Design the insulator between the live circuit of a diode module and its earthed copper baseplate; 100,000 a year.

From the tile's centre, copper covers 50 x 16 mm on each face, brazed on. Below it is one foil, 0.3 mm thick, soldered to the baseplate. Above it are two islands with a 3 mm gap between them. A heat source of 124 W sits on one island through a 14 mm square plate, and the tile may add at most 0.2 K/W.

The module is tested at 2,500 V AC for a minute between islands and baseplate. Silicone gel surrounds the tile, so no path runs through air. The case walls leave 55 x 20 mm. Expect a temperature cycle every day for 15 years. Cost matters more than the last few degrees.

Alumina meets both the voltage and the heat at a modest price. At 0.63 mm thick it sees 2.5 / 0.63 = 4 kV/mm in the test, and it bears about 15. Straight down under the 14 mm plate it adds 0.00063 / (24 x 0.000196) = 0.13 K/W, inside the 0.2 allowed. Aluminium nitride would conduct better, but nothing here needs it.

The outline is 53 x 19 mm, which leaves a bare border of 1.5 mm round the copper. From an island to the baseplate, the path over the edge is 1.5 + 0.63 + 0.3 = 2.4 mm, all under gel. The case still has 0.5 mm free at each side and 1 mm at each end.

The tile is tape cast, fired and ground flat. One thickness throughout and 0.5 mm corner radii suit that. It is metallised only where the copper lies, so that the braze stays off the border.

The model, in CadQuery:

```python
"""Ceramic tile."""

import cadquery as cq

tile_size = (53, 19)
tile_t = 0.63
tile_r = 0.5

result = (
    cq.Workplane("XY")
    .rect(*tile_size)
    .extrude(tile_t)
    .edges("|Z")
    .fillet(tile_r)
)
```
